A hand numbering stamp stands on the page on this part, which also shows the user where the six digits will fall. Take the centre of the footprint as datum, x to the right and y to the back. The frame has two feet, 23.6 mm deep and 58.2 mm apart over their outer sides, with their lower outer edges rounded to 1.5 mm. Each side has M2.5 threads at y = ±6.2, 5.8 mm above the sole. The type reaches the plane of this part's underside along y = 0, from x = −8 to 13.3; the units digit is centred at x = 12.15 and the others follow at 3.8 mm to the left. The type's corners sweep a radius of 11.3 mm about an axis that is then 11 mm above the page. Toothed wheels of 10.2 mm radius turn on the same axis, between and beside the type, from x = −12.8 to 14.5. Up to 150 N can come down through the feet. It is handled daily indoors, and 30,000 are needed a year.

The type has to pass through this part, so it should be thin. I use 1 mm DC01 steel from a progressive die, tumbled and chromed. It is a shallow U: the floor lies under the feet, and flanges rise outside them, 4.5 mm high, with round-topped lugs for the four screws. Their 2.9 mm holes give the M2.5 screws some play.

At the floor's top face, 1 mm up, the type's sweep is 2 × √(11.3² − 10²) = 10.5 mm deep. The window is 15.4 mm deep, which leaves about 2.4 mm in front and behind. It is 32 mm wide because the toothed wheels dip 0.2 mm below that face too; they have 3.2 mm to spare on the left and 1.5 mm on the right. It reaches further sideways at front and back than in the middle, so a 4.2 mm tongue is left at each end, pointing along the type line. Ticks 0.25 mm deep in front of the window stand opposite the digits, with one more to the left. The 150 N only squeezes the floor against the table.

The model, in CadQuery:

```python
"""Base plate."""

import cadquery as cq

PLAY = 0.05  # side play between parts along the wheels' axis
FRAME_W = 58.3
BASE_T, BASE_R, BASE_D, BASE_X, BASE_RIM, LUG_W = 1, 0.6, 34, 29.1, 4.5, 6.4
BASE_SCREW_Y, BASE_SCREW_Z = 6.2, 6.8
WINDOW_W, WINDOW_D, LOBE_L, LOBE_W = 32, 15.4, 39.4, 5.6
TICK_W, TICK_DEPTH, BASE_TICK_L, BASE_TICK_Y = 0.6, 0.25, 4, -10.7
YOKE_T = 2
YOKE_X = 19
WHEELS = 6
WHEEL_W = 2.3
RATCHET_T = 1.2
SHIM_T = 0.3
WHEEL_GAP = RATCHET_T + SHIM_T
WHEEL_PITCH, SWING_T, SWING_X = WHEEL_W + WHEEL_GAP, 1.5, YOKE_X - YOKE_T - SHIM_T - PLAY
UNITS_X = SWING_X - SWING_T - PLAY - SHIM_T - WHEEL_GAP


def channel(half, height, depth, t, r):
    """A U channel along Y: outer half width, height of its legs, bent at inside radius r."""
    outer = (
        cq.Workplane("XY")
        .box(2 * half, depth, height, centered=(True, True, False))
        .edges("|Y and <Z")
        .fillet(r + t)
    )
    inner = (
        cq.Workplane("XY", origin=(0, 0, t))
        .box(2 * (half - t), depth, height, centered=(True, True, False))
        .edges("|Y and <Z")
        .fillet(r)
    )
    return outer.cut(inner)


BASE_TICKS = [(UNITS_X - WHEEL_W / 2 - k * WHEEL_PITCH, BASE_TICK_Y) for k in range(WHEELS + 1)]
BASE_SCREWS = [(-BASE_SCREW_Y, BASE_SCREW_Z), (BASE_SCREW_Y, BASE_SCREW_Z)]

# side outline: a low rim with two screw lugs
rim = (
    cq.Workplane("XY")
    .box(2 * FRAME_W, BASE_D, BASE_RIM, centered=(True, True, False))
    .edges("|X and >Z")
    .fillet(1.5)
)
posts = (
    cq.Workplane("YZ")
    .pushPoints([(y, z / 2) for y, z in BASE_SCREWS])
    .rect(LUG_W, BASE_SCREW_Z)
    .extrude(FRAME_W, both=True)
)
lugs = cq.Workplane("YZ").pushPoints(BASE_SCREWS).circle(LUG_W / 2).extrude(FRAME_W, both=True)
screws = cq.Workplane("YZ").pushPoints(BASE_SCREWS).circle(2.9 / 2).extrude(FRAME_W, both=True)
outline = rim.union(posts).union(lugs).cut(screws)

# print window, with a tongue at each end of the type line
window = (
    cq.Workplane("XY")
    .rect(WINDOW_W, WINDOW_D)
    .extrude(BASE_T)
    .union(
        cq.Workplane("XY")
        .pushPoints([(0, -(WINDOW_D - LOBE_W) / 2), (0, (WINDOW_D - LOBE_W) / 2)])
        .slot2D(LOBE_L, LOBE_W)
        .extrude(BASE_T)
    )
)

ticks = (
    cq.Workplane("XY", origin=(0, 0, BASE_T))
    .pushPoints(BASE_TICKS)
    .slot2D(BASE_TICK_L, TICK_W, 90)
    .extrude(-TICK_DEPTH, taper=45)
)

result = (
    channel(BASE_X + BASE_T, BASE_SCREW_Z + LUG_W, BASE_D, BASE_T, BASE_R)
    .intersect(outline)
    .cut(window)
    .cut(ticks)
)
```
